- Keeps dust and splashes off an encoder at the tail of a motor, and screens it from a fan's electronics. Cooling air blows at it from behind and must pass on outward.
- Datum: the motor's flat rear face and the shaft axis.
- Rear face: a machined ring up to 112 mm across, with four M4 threads on a 103 mm circle, at 45° to the vertical. Air windows begin outside the ring.
- Encoder: 56 mm across, ending 41 mm behind the face. Its spring arms reach 38 mm from the axis at the face.
- Encoder lead: 3.2 mm, leaving straight back 14 mm below the axis. Its plug, 10.8 mm over the corners, must pass.
- Winding sensor's lead: 1.5 mm, coming out of a 3.5 mm hole in the face, 40.5 mm from the axis and above it, 30° from the vertical. It runs inward to the encoder's side, under the cover.
- The fan is 138 mm behind the face.
- IP54 inside; cooling air to 40 °C. 3,000 a year.

A metal shell screens the encoder, and 3,000 a year suit a die casting in A380. Holes are drilled afterwards.

The bore is 84 mm at the face, 4 mm clear of the spring arms, and narrows slightly so that the core draws. The sensor's lead sets its least size: in the middle of its hole it clears the bore by only 0.75 mm, so it is drawn inward before the cover goes on. The wall is about 3 mm. The cover is 54 mm high, which leaves 10 mm behind the encoder for its lead.

From about 32 mm up, the outside becomes a cone ending in a flat about half as wide as the cover. It turns the fan's air outward, toward the windows, where a flat-ended can would block more of it.

The 5 mm flange matches the 112 mm ring and covers no window. An O-ring groove 1.5 mm deep lies inside the screw circle, so the screw holes need no seal. The 2 mm cord is squeezed by a quarter while the metal faces touch and keep the shell earthed.

A 12 mm hole, in line with the lead, passes the plug and then takes a grommet.

CAD program (CadQuery, mm):

```python
"""Encoder cover. The motor's rear face is z = 0, the shaft axis is the z axis and y is up; the cover stands toward -z."""

import cadquery as cq

CLEAR = {3: 3.4, 4: 4.5, 5: 5.5, 6: 6.6, 8: 9}
GROOVE_W = 2.8
GROOVE_H = 1.5
GROMMET_D = 12
ISLAND_R = 56
DOME_BORE, DOME_WALL, DOME_FLANGE, DOME_H, DOME_CIRCLE = 84, 3, 5, 54, 103
DOME_SEAL_D = 88


def half_section(points):
    """The sketch of a round piece: (radius, z) or (radius, z, corner radius)."""
    corners = [p[:2] for p in points]
    sketch = cq.Sketch().polygon(corners + corners[:1])
    for x, y, r in (p for p in points if len(p) > 2):
        sketch = sketch.reset().vertices(cq.selectors.NearestToPointSelector((x, y, 0))).fillet(r)
    return sketch.reset()


DOME_EXIT = (0, -14)
DOME_ROOM = [(DOME_BORE / 2, 0), (DOME_BORE / 2 - 1, -31, 8), (24, DOME_WALL - DOME_H, 3), (0, DOME_WALL - DOME_H)]


def dome_casting():
    """The encoder's cover. Its cone turns the fan's air outward."""
    r, seal = DOME_BORE / 2 + DOME_WALL, DOME_SEAL_D / 2
    section = half_section([*DOME_ROOM, (0, -DOME_H), (25, -DOME_H, 5), (r - 1, -32, 10), (r, -DOME_FLANGE, 1.5), (ISLAND_R - 0.2, -DOME_FLANGE, 0.8), (ISLAND_R, 0),
                            (seal + GROOVE_W - 0.2, 0), (seal + GROOVE_W - 0.3, -GROOVE_H), (seal - 0.1, -GROOVE_H), (seal - 0.2, 0)])
    return cq.Workplane("XZ").placeSketch(section).revolve(360, (0, 0, 0), (0, 1, 0))


dome_holes = (
    cq.Workplane("XY", origin=(0, 0, -DOME_FLANGE))
    .polarArray(DOME_CIRCLE / 2, 45, 360, 4)
    .circle(CLEAR[4] / 2)
    .extrude(DOME_FLANGE + 1)
)
dome_exit_hole = (
    cq.Workplane("XY", origin=(*DOME_EXIT, -DOME_H))
    .circle(GROMMET_D / 2)
    .extrude(DOME_WALL + 1)
)

result = dome_casting().cut(dome_holes).cut(dome_exit_hole)
```
